Design the shell that closes a fibre module's frame and grounds it to a cage 14.0 x 8.95 mm inside, on whose floor and sprung tongue it rests. It slides on from the rear and measures 13.5 x 8.5 mm outside, over a frame 13.0 mm wide whose roof is 8.25 mm above the shell's underside. From the module's front, the frame has a rail in each side with its front face at 29.6 mm and a 30 degree ramp just ahead of it, and from 28.7 mm back two roof grooves, 4.3 to 4.98 mm off centre and 0.75 mm deep. Its nose is as wide as the shell, up to a shoulder in each side that slants from 3.2 mm, at a height of 1.5 mm, to 5.4 mm, at 6.8 mm. Ahead of 14.6 mm, and of 15.6 mm at its edges, the roof rises to the full 8.5 mm. Underneath, leave free a latch area 6.3 mm wide up to 14.1 mm, the frame's slider guides, 8.6 mm wide over both up to 9.0 mm, its heels, 11.9 mm wide over both up to 4.5 mm, and the last 10.4 mm before the rear end at 56.5 mm. An 8.5 mm wide label on the roof, reaching back to 56.1 mm, must show over at least 24 mm. Yearly need: 200,000.

The shell must be thin and springy, so it is 0.2 mm three-quarter-hard 304 strip, cut in a progressive die and folded round a mandrel to a seam on top.

Four fingers are cut from the same sheet, two on top and one in each side. They stand out 0.62 and 0.43 mm; the cage leaves 0.45 and 0.25 mm, so each is pressed in by about 0.17 mm. On a 5.5 mm arm that is 325 MPa, of 930 MPa yield.

Behind the seam the top opens into a window, which shows 27 mm of label at full width. Lips 0.8 mm deep run along it and bear in the roof grooves, so the seam cannot spread.

A 1.7 mm catch in each side is bent in 18 degrees once the shell is on. It stops about 0.1 mm ahead of the rail and wedges under the ramp, which draws the shell down on the roof. The floor ends in a 45 degree flange that leads the cage's tongue under it.

CAD program (FreeCAD, mm):

```python
"""Cover. Stainless sleeve, folded up from its floor to a seam on top. The left half is mirrored."""

import math

import FreeCAD as App
import Part
from FreeCAD import Vector

LENGTH, WIDTH, HEIGHT = 56.5, 13.5, 8.5
STOP_X = LENGTH - 47.5  # shoulder that meets the cage
HOOK_X = LENGTH - 45
HOOK_L = 2.6
CAVITY_W = 6.3
GAP = 0.05
ROOM = 0.2
SHEET, BEND_R, RELIEF, CORNER_R, SLIT_R = 0.2, 0.2, 0.6, 0.15, 0.1
FOLD = SHEET + BEND_R
EDGE_LOW, EDGE_HIGH, EDGE_R = (3.3, 1.5), (5.5, 6.8), 1.0  # the slanted front edge
FLAP_X, FLAP_Y, FOLD_X, SEAM = 14.6, 5.5, 15.7, 0.2
POINT_X, WINDOW_X, WINDOW_Y, LIP_H = 26.4, 29.0, 4.75, 0.8  # label window
FLOOR_END, SKIRT_R = 44.0, 3.3
HEEL_CUT, FLOOR_CUT, FLOOR_X = (4.7, 6.15), (STOP_X + ROOM, 4.5), HOOK_X + HOOK_L + GAP
FLANGE_Y, FLANGE_L, FLANGE_R, FLANGE_ANGLE = 5.7, 1.3, 0.6, 45  # lead-in for the cage's tongue, INF-8074i
FINGER_W, FINGER_RISE, FINGER_TIP = 2.1, 5.5, 1.5
TOP_UP, SIDE_UP, FINGER_DOWN = 6.5, 4.5, 5  # slopes; the cage presses each finger in by 0.17
FINGER_WINDOW, FINGER_R, ROOT = (7.8, 3.2), 0.6, 0.2
TOP_FINGER, SIDE_FINGER = (23.0, 2.5), (18.2, HEIGHT / 2)  # roots
TAB_ROOT, TAB_WINDOW, TAB_L, TAB_W, TAB_ANGLE = (27.6, 5.7), (2.2, 2.0), 1.7, 1.4, 18  # catch
SLOT_AT, SLOT = (42.4, 1.85), (2.4, 0.45)

ORIGIN, X_AXIS, Y_AXIS, Z_AXIS = Vector(0, 0, 0), Vector(1, 0, 0), Vector(0, 1, 0), Vector(0, 0, 1)


def outline(*points):
    """A polygon; a third number rounds that corner."""
    corners = [Vector(p[0], p[1], 0) for p in points]
    bends = []
    for i, corner in enumerate(corners):
        radius = points[i][2] if len(points[i]) > 2 else 0
        if not radius:
            bends.append([corner])
            continue
        back = (corners[i - 1] - corner).normalize()
        ahead = (corners[(i + 1) % len(corners)] - corner).normalize()
        angle = back.getAngle(ahead) / 2
        trim = radius / math.tan(angle)
        middle = corner + (back + ahead).normalize() * (radius / math.sin(angle) - radius)
        bends.append([corner + back * trim, middle, corner + ahead * trim])
    edges = []
    for i, bend in enumerate(bends):
        edges.append(Part.LineSegment(bends[i - 1][-1], bend[0]).toShape())
        if len(bend) == 3:
            edges.append(Part.Arc(*bend).toShape())
    return Part.Face(Part.Wire(edges))


def make_window(x, y, size):
    """A window through the flat sheet, centred on x, y."""
    u, v = size[0] / 2, size[1] / 2
    return outline(
        (x - u, y - v, SLIT_R), (x + u, y - v, SLIT_R), (x + u, y + v, SLIT_R), (x - u, y + v, SLIT_R)
    ).extrude(Z_AXIS * SHEET)


def make_tongue(width, runs):
    """A strip of the cover's sheet that leaves its root along x; runs are (length, slope in degrees)."""
    runs = [(2 * ROOT, 0), *runs]
    x, z = -ROOT, 0
    upper, lower = [(x, SHEET / 2)], [(x, -SHEET / 2)]
    for i, (length, slope) in enumerate(runs):
        x += length * math.cos(math.radians(slope))
        z += length * math.sin(math.radians(slope))
        turn = runs[i + 1][1] - slope if i + 1 < len(runs) else 0
        lean = math.radians(slope + turn / 2)
        reach = SHEET / 2 / math.cos(math.radians(turn / 2))
        dx, dz = -reach * math.sin(lean), reach * math.cos(lean)
        upper_r = lower_r = 0
        if turn > 0:
            upper_r, lower_r = FINGER_R, FINGER_R + SHEET
        elif turn < 0:
            upper_r, lower_r = FINGER_R + SHEET, FINGER_R
        upper.append((x + dx, z + dz, upper_r))
        lower.append((x - dx, z - dz, lower_r))
    tongue = outline(*lower, *reversed(upper)).extrude(Z_AXIS * width)
    tongue = tongue.rotated(ORIGIN, X_AXIS, 90).translated(Vector(0, width / 2, 0))
    tip = max(tongue.Faces, key=lambda face: face.CenterOfMass.x)
    return tongue.makeFillet(2 * CORNER_R, [e for e in tip.Edges if e.BoundBox.YLength < width / 2])


def make_fold(x, centre, quadrant, length):
    """A 90 degree bend of the cover."""
    (y, z), (qy, qz) = centre, quadrant
    s = math.sqrt(0.5)

    def at(radius, u, v):
        return Vector(x, y + qy * radius * u, z + qz * radius * v)

    profile = Part.Wire([
        Part.LineSegment(at(BEND_R, 1, 0), at(FOLD, 1, 0)).toShape(),
        Part.Arc(at(FOLD, 1, 0), at(FOLD, s, s), at(FOLD, 0, 1)).toShape(),
        Part.LineSegment(at(FOLD, 0, 1), at(BEND_R, 0, 1)).toShape(),
        Part.Arc(at(BEND_R, 0, 1), at(BEND_R, s, s), at(BEND_R, 1, 0)).toShape(),
    ])
    return Part.Face(profile).extrude(X_AXIS * length)


staked = True

half, r = WIDTH / 2, CORNER_R
flat_y, wall_top, lip_x, lip_y, flange_x = half - FOLD, HEIGHT - FOLD, WINDOW_X + RELIEF, WINDOW_Y + FOLD, FLOOR_END + RELIEF
top_finger, side_finger = (make_tongue(FINGER_W, [(FINGER_RISE, up), (FINGER_TIP, -FINGER_DOWN)]) for up in (TOP_UP, SIDE_UP))
catch = make_tongue(TAB_W, [(TAB_L, TAB_ANGLE if staked else 0)])

# floor, open for the latch, with a sloping flange that leads the cage's tongue under it and shields the board
floor = outline(
    (EDGE_LOW[0], flat_y), (EDGE_LOW[0], HEEL_CUT[1], r), (*HEEL_CUT, r), (HEEL_CUT[0], FLOOR_CUT[1], r), (*FLOOR_CUT, r),
    (FLOOR_CUT[0], CAVITY_W / 2, r), (FLOOR_X, CAVITY_W / 2, r),
    (FLOOR_X, 0), (flange_x, 0), (flange_x, FLANGE_Y), (FLOOR_END, FLANGE_Y), (FLOOR_END, flat_y)
).extrude(Z_AXIS * SHEET)
flange_axis = Vector(flange_x, 0, SHEET + FLANGE_R)
flange_bend = Part.Face(Part.makePolygon([
    Vector(flange_x, 0, 0), Vector(flange_x, FLANGE_Y, 0), Vector(flange_x, FLANGE_Y, SHEET),
    Vector(flange_x, 0, SHEET), Vector(flange_x, 0, 0)
])).revolve(flange_axis, -Y_AXIS, FLANGE_ANGLE)
flange = outline(
    (flange_x, 0), (flange_x + FLANGE_L, 0), (flange_x + FLANGE_L, FLANGE_Y, r), (flange_x, FLANGE_Y)
).extrude(Z_AXIS * SHEET).rotated(flange_axis, -Y_AXIS, FLANGE_ANGLE)

# side, with its finger, catch and slot
slot_r = SLOT[1] / 2
slot_left, slot_right = SLOT_AT[0] - SLOT[0] / 2 + slot_r, SLOT_AT[0] + SLOT[0] / 2 - slot_r
slot_low, slot_high = SLOT_AT[1] - slot_r, SLOT_AT[1] + slot_r
slot = Part.Face(Part.Wire([
    Part.LineSegment(Vector(slot_left, slot_low, 0), Vector(slot_right, slot_low, 0)).toShape(),
    Part.Arc(Vector(slot_right, slot_low, 0), Vector(slot_right + slot_r, SLOT_AT[1], 0), Vector(slot_right, slot_high, 0)).toShape(),
    Part.LineSegment(Vector(slot_right, slot_high, 0), Vector(slot_left, slot_high, 0)).toShape(),
    Part.Arc(Vector(slot_left, slot_high, 0), Vector(slot_left - slot_r, SLOT_AT[1], 0), Vector(slot_left, slot_low, 0)).toShape(),
])).extrude(Z_AXIS * SHEET)
side = outline(
    (EDGE_LOW[0], FOLD), (FLOOR_END, FOLD), (FLOOR_END, FOLD + r), (flange_x, FOLD + r), (flange_x, 0, r), (LENGTH, 0, SKIRT_R),
    (LENGTH, wall_top), (FOLD_X, wall_top), (FOLD_X, wall_top - r), (FOLD_X - RELIEF, wall_top - r), (FOLD_X - RELIEF, HEIGHT, r),
    (EDGE_HIGH[0], HEIGHT, r), (*EDGE_HIGH, EDGE_R), (*EDGE_LOW, EDGE_R)
).extrude(Z_AXIS * SHEET)
side = side.cut(make_window(SIDE_FINGER[0] - FINGER_WINDOW[0] / 2, SIDE_FINGER[1], FINGER_WINDOW))
side = side.cut(make_window(TAB_ROOT[0] + TAB_WINDOW[0] / 2, TAB_ROOT[1], TAB_WINDOW))
side = side.cut(slot)
side = side.rotated(ORIGIN, X_AXIS, 90).translated(Vector(0, half, 0))
side_finger = side_finger.rotated(ORIGIN, Vector(0, 1, 1), 180)
side = side.fuse(side_finger.translated(Vector(SIDE_FINGER[0], half - SHEET / 2, SIDE_FINGER[1])))
catch = catch.rotated(ORIGIN, X_AXIS, 90)
side = side.fuse(catch.translated(Vector(TAB_ROOT[0], half - SHEET / 2, TAB_ROOT[1])))

# top flap, with its finger, half of the label window and its lip
top = outline(
    (FOLD_X, flat_y), (FOLD_X, FLAP_Y, r), (FLAP_X, FLAP_Y, r), (FLAP_X, SEAM / 2, r), (POINT_X, SEAM / 2, r), (WINDOW_X, WINDOW_Y),
    (WINDOW_X, lip_y + r), (lip_x, lip_y + r), (lip_x, lip_y), (LENGTH, lip_y), (LENGTH, flat_y)
).extrude(Z_AXIS * SHEET)
top = top.cut(make_window(TOP_FINGER[0] - FINGER_WINDOW[0] / 2, TOP_FINGER[1], FINGER_WINDOW))
top = top.translated(Vector(0, 0, HEIGHT - SHEET))
top_finger = top_finger.rotated(ORIGIN, Z_AXIS, 180)
top = top.fuse(top_finger.translated(Vector(*TOP_FINGER, HEIGHT - SHEET / 2)))
lip = Part.makeBox(
    LENGTH - lip_x, SHEET, wall_top - (HEIGHT - LIP_H), Vector(lip_x, WINDOW_Y, HEIGHT - LIP_H)
)

cover = floor.multiFuse([
    flange_bend,
    flange,
    make_fold(EDGE_LOW[0], (flat_y, FOLD), (1, -1), FLOOR_END - EDGE_LOW[0]),
    side,
    make_fold(FOLD_X, (flat_y, wall_top), (1, 1), LENGTH - FOLD_X),
    top,
    make_fold(lip_x, (lip_y, wall_top), (-1, 1), LENGTH - lip_x),
    lip,
]).removeSplitter()

result = cover.fuse(cover.mirror(ORIGIN, Y_AXIS)).removeSplitter()
Part.show(result)
```
